One flank of a robot's forearm is open for cables, and this part closes it. Measure x along the forearm from the elbow axis, z across it, and depth from the middle plane. The casting has a flat seam at depth 50 from x = 246 to its round end, which has a radius of 42 about the wrist axis at x = 515. Its skin lies at depth 64 at the rear and 62 from x = 400 on, and the part should continue it.

M3 threads are at x = 265, 345, 425 and 501, z = ±34, ±32, ±30 and ±30. A 1 mm silicone gasket runs round the edge and should be squeezed to 0.8. Its inner edge is a teardrop, of radius 37 about x = 288 and 35.5 about the wrist axis. Lines of up to 6 mm run underneath, centred at depth 56.5, and a bracket's screw heads stand 4 mm above the seam near x = 395. It must keep out cardboard dust. 80 a year.

The outside is a curved, drafted surface, and 80 a year don't repay a mould. So I have it sintered in PA12, standing on edge, and painted to match the arm.

The largest line reaches depth 59.5 and the skin is at 62. That leaves room for a 2 mm wall and very little else, so the inside follows the skin and has no ribs. The hollow is a teardrop, wide at the rear and narrower round the wrist axis.

The rim is set back 0.8 mm over the gasket. Just inside the gasket a narrow land stays at the seam and meets the metal, so the screws can't crush the silicone. Most of the screw bosses bear on the metal too. Each is Ø9.5 with its head sunk on a 3 mm seat, well below the skin; at the rear pair, which stand over the gasket, the seat is 2.2 mm thick. A 0.5 mm gap along the rear edge allows for paint and for the spread of the casting; the sides and the round end have no metal beside them. On the wrist axis there is a shallow Ø16 recess.

CAD program (FreeCAD, mm):

```python
"""Cable cover. The elbow axis is at x = 0 and the middle plane at y = 0; the cover lies on the -y side, so depth is -y."""

import math
import FreeCAD as App
import Part
from FreeCAD import Vector

FOREARM = 515  # from the elbow axis to the wrist axis
DRAFT = 1.5
FOREARM_ROWS = [(105, -56, 56, 56, 2), (145, -60, 60, 61, 2.1), (215, -58, 58, 64, 2.7), (290, -53, 53, 63, 3.8), (400, -47, 47, 62, 5.5), (490, -43, 43, 62, 7), (557, -42, 42, 62, 7)]


def section(x, y0, y1, high, n, slope):
    """A link's outline across its length; both halves lean in from the parting by slope."""
    y, half, edges = (y0 + y1) / 2, (y1 - y0) / 2, []
    for side in (1, -1):
        lean = min(slope * high, 0.6 * half)
        fine = []
        for k in range(401):
            t = k * math.pi / 400
            r = abs(math.sin(t)) ** (2 / n) if 0 < k < 400 else 0
            across = math.copysign(abs(math.cos(t)) ** (2 / n), math.cos(t))
            fine.append(Vector(x, -side * high * r, y + (half - lean * r) * across))
        run = [0.0]
        for a, b in zip(fine, fine[1:]):
            run.append(run[-1] + (b - a).Length)
        points, i = [fine[0]], 0
        for k in range(1, 16):
            s = run[-1] * k / 16
            while run[i + 1] <= s:
                i += 1
            points.append(fine[i] + (fine[i + 1] - fine[i]) * ((s - run[i]) / (run[i + 1] - run[i])))
        points.append(fine[-1])
        ways = [Vector(0, -way * side * high, -lean).normalize() * (run[-1] / 16) for way in (1, -1)]
        curve = Part.BSplineCurve()
        curve.interpolate(Points=points, Parameters=[float(k) for k in range(17)], InitialTangent=ways[0], FinalTangent=ways[1])
        edges.append(curve.toShape())
    return Part.Wire(edges)


def barrel(row, radius):
    """Rows that close an end as a barrel about the joint's axis."""
    x, y0, y1, high, n = row
    y = (y0 + y1) / 2
    return [(x + radius * (1 - math.sqrt(1 - f * f)), y + (y0 - y) * f, y + (y1 - y) * f, high * (1 - 1.45 * (1 - f) ** 5), 2.5 + (n - 2.5) * f ** 0.7) for f in (0.12, 0.2, 0.3, 0.4, 0.5, 0.6, 0.7, 0.8, 0.87, 0.93, 0.97, 0.99, 1)]


def even(rows):
    """Rows at even steps, on curves that pass through the given ones and never overshoot them."""
    steps = [math.hypot(b[0] - a[0], max(abs(v - u) for u, v in zip(a[1:4], b[1:4]))) for a, b in zip(rows, rows[1:])]
    rates = [[(v - u) / h for u, v in zip(a, b)] for a, b, h in zip(rows, rows[1:], steps)]
    slopes = [rates[0], *([2 * p * q / (p + q) if p * q > 0 else 0 for p, q in zip(a, b)] for a, b in zip(rates, rates[1:])), rates[-1]]
    out, count = [], min(max(round(sum(steps) / 14), 20), 56)
    for i in range(count):
        s, k = i * sum(steps) / (count - 1), 0
        while k < len(steps) - 1 and s > steps[k]:
            s, k = s - steps[k], k + 1
        t, h = s / steps[k], steps[k]
        out.append([(1 + 2 * t) * (1 - t) ** 2 * a + t * (1 - t) ** 2 * h * p + t * t * (3 - 2 * t) * b + t * t * (t - 1) * h * q for a, b, p, q in zip(rows[k], rows[k + 1], slopes[k], slopes[k + 1])])
    return out


def body(rows, wall=0.0, end=0):
    """A smooth solid through rows. end: the radius of a barrel at that end. With wall: the room inside it."""
    if wall:
        slope = lambda k, i: (rows[min(k + 1, len(rows) - 1)][i] - rows[max(k - 1, 0)][i]) / (rows[min(k + 1, len(rows) - 1)][0] - rows[max(k - 1, 0)][0])
        rows = [(r[0], *(r[i] + wall * math.hypot(1, slope(k, i)) * (1 if i == 1 else -1) for i in (1, 2, 3)), r[4]) for k, r in enumerate(rows)]
    if end:
        last = barrel((rows[-1][0] - wall, *rows[-1][1:]), wall - end)[::-1]
        rows = [r for r in rows[:-1] if r[0] < last[0][0] - 1] + last
    rows = even(rows)
    near = [(rows[max(k - 1, 0)], rows[min(k + 1, len(rows) - 1)]) for k in range(len(rows))]
    steep = [min(math.hypot(1, max(abs(b[1] - a[1]), abs(b[2] - a[2])) / (b[0] - a[0])), 4) for a, b in near]
    wires = [section(*r, math.tan(math.radians(DRAFT)) * s) for r, s in zip(rows, steep)]
    return Part.makeLoft(wires, True, False, False, 8)


def forearm_skin(wall=0.0):
    return body(FOREARM_ROWS, wall, end=42)


CLEARANCE = 3.4
HEAD = 5.5  # ISO 4762


def rod(x, y, z, d, length):
    """A cylinder from y outwards, along -y."""
    return Part.makeCylinder(d / 2, length, Vector(x, y, z), Vector(0, -1, 0))


def teardrop(xa, ra, xb, rb, y0, y1):
    """Two circles and the tangents between them, extruded from y0 to y1."""
    turn = math.acos((ra - rb) / (xb - xa))
    c, s = math.cos(turn), math.sin(turn)
    a0, a1 = Vector(xa + ra * c, y0, ra * s), Vector(xa + ra * c, y0, -ra * s)
    b0, b1 = Vector(xb + rb * c, y0, rb * s), Vector(xb + rb * c, y0, -rb * s)
    outline = Part.Wire([
        Part.Arc(a0, Vector(xa - ra, y0, 0), a1).toShape(),
        Part.LineSegment(a1, b1).toShape(),
        Part.Arc(b1, Vector(xb + rb, y0, 0), b0).toShape(),
        Part.LineSegment(b0, a0).toShape(),
    ])
    return Part.Face(outline).extrude(Vector(0, y1 - y0, 0))


def oblong(u0, u1, v0, v1, radius, y0, y1):
    """A block from y0 down to y1 with its four corners rounded."""
    block = Part.makeBox(u1 - u0, y0 - y1, v1 - v0, Vector(u0, y1, v0))
    return block.makeFillet(radius, [e for e in block.Edges if e.BoundBox.YLength > (y0 - y1) / 2])


COVER_GAP = 0.5
GASKET_ROOM = 0.8
FLANK_SEAM = 50
FLANK_START = 246
AXIS_SPOT = (16, 0.6)  # diameter and depth
CABLE_SIDE_SCREWS = [(x, s * z) for x, z in ((265, 34), (345, 32), (425, 30), (501, 30)) for s in (1, -1)]
WALL = 2.0
SEAT = 3

seam = -FLANK_SEAM

# The part of the skin beyond the seam and within the outline
outline = oblong(FLANK_START + COVER_GAP, 600, COVER_GAP - 58, 58 - COVER_GAP, 30 - COVER_GAP, seam, seam - 40)
outer = forearm_skin().common(outline)

# Hollow, with a boss for each screw
inside = teardrop(FLANK_START + 42, 36, FOREARM, 32, seam + 1, seam - 40)
bosses = [rod(x, seam + 2, z, HEAD + 4, 40) for x, z in CABLE_SIDE_SCREWS]
hollow = forearm_skin(WALL).common(inside).cut(bosses)

# Outside the window the rim is set back for the gasket
window = teardrop(FLANK_START + 42, 37 - 0.3, FOREARM, 35.5 - 0.3, seam + 2, seam - 2)
rebate = Part.makeBox(1400, 1 + GASKET_ROOM, 1400, Vector(-700, seam - GASKET_ROOM, -700)).cut(window)

# Counterbores first, with the shallow round recess on the wrist axis
spots = [rod(x, seam - SEAT, z, HEAD + 1, 30) for x, z in CABLE_SIDE_SCREWS]
spots.append(rod(FOREARM, AXIS_SPOT[1] - FOREARM_ROWS[-1][3], 0, AXIS_SPOT[0], 5))
holes = [rod(x, seam, z, CLEARANCE, SEAT) for x, z in CABLE_SIDE_SCREWS]

result = outer.cut(hollow).cut(rebate).cut(spots).cut(holes)
Part.show(result)
```
